Two plates grip a toy robot's motor by friction, but a warm can may work loose. This piece must stop the motor from sliding either way or turning, and place it without measuring. The stall torque is 1.6 mN m. We need 1,000 a year.

The datum is the centre of the can's front face, with x rearward along the axis and y up. The motor is 21 mm across and 25 mm long. From x = 20.5 it is a plastic end cap, with a notch at the bottom 3.2 mm wide and 1.2 mm deep. Round bosses, 6.2 mm across in front and 8 mm behind, must stay free.

The plates fill x = 4.5 to 7.5 and 13.5 to 16.5. Each has a notch 3.2 mm wide under the can, down to y = -14.7. The main plate's top is at y = -24. A propeller's stem, 4.6 mm across, turns ahead of x = -3.

Everything that must be held lies in one upright plane under the motor, so a single flat piece does it: 3 mm MDF, laser-cut, fitting the 3.2 mm notches.

A beam 4 mm deep runs under the can through both plates, from y = -10.6 to -14.6. At each end a hook rises 4 mm in front of the motor's end faces. The hooks are 25.2 mm apart, so the motor has 0.2 mm of play. They end at y = -6.6, below both bosses and the propeller's stem.

A tooth 1.1 mm high stands in the end cap's notch. At about 9.5 mm from the axis, the stall torque presses on it with only 1.6/9.5 = 0.17 N.

The foot is 6 mm wide and fills the gap between the plates, from x = 7.5 to 13.5. Once it is shut in there, the yoke can't slide, and it fixes the motor's place. It reaches down to the main plate at y = -24.

The model, in CadQuery:

```python
"""Motor yoke. Two hooks hold the motor by its ends, and the foot is shut in between the motor plates. X runs back from the can's face, Y up from its axis. Z = 0 is one side of the board, and the motor's axis lies at half the board's thickness."""

import cadquery as cq

BOARD = 3  # set to each batch as measured
PLAY = 0.2  # the motor's, lengthwise between the hooks; half as much is left under the can
KEY_LEAD = 0.5
PLATE_Z = 54
PLATE_TOP = PLATE_Z + BOARD
SHAFT_Z = 81
FRONT_CHEEK_Y, REAR_CHEEK_Y = -19, -10
CHEEK_GAP = REAR_CHEEK_Y - FRONT_CHEEK_Y - BOARD
YOKE_BEAM, YOKE_HOOK, YOKE_TOOTH = 4, 4, 1.1  # under the motor
MOTOR_Y = -25  # face of the can
CAN_D = 21
CAN_L = 20.5
MOTOR_L = 25
RISING = (True, False, False)

bed, length = -(CAN_D + PLAY) / 2, MOTOR_L + PLAY
beam = cq.Workplane("XY", origin=(MOTOR_L / 2, bed - YOKE_BEAM, 0)).box(
    length + 2 * YOKE_HOOK, YOKE_BEAM, BOARD, centered=RISING
)
hooks = (
    cq.Workplane("XY", origin=(MOTOR_L / 2, bed, 0))
    .rarray(length + YOKE_HOOK, 1, 2, 1)
    .box(YOKE_HOOK, YOKE_HOOK, BOARD, centered=RISING)
)
# a tooth in the end cap's notch keeps the tags level
tooth = cq.Workplane("XY", origin=(CAN_L + KEY_LEAD, bed, 0)).box(
    MOTOR_L - CAN_L, YOKE_TOOTH, BOARD, centered=False
)
foot = cq.Workplane(
    "XY", origin=((FRONT_CHEEK_Y + REAR_CHEEK_Y) / 2 - MOTOR_Y, PLATE_TOP - SHAFT_Z, 0)
).box(CHEEK_GAP, SHAFT_Z + bed - PLATE_TOP, BOARD, centered=RISING)

yoke = (
    beam.union(hooks)
    .union(tooth)
    .union(foot)
    .edges("|Z")
    .edges(">Y or <X or >X")
    .chamfer(KEY_LEAD)
)

result = yoke
```
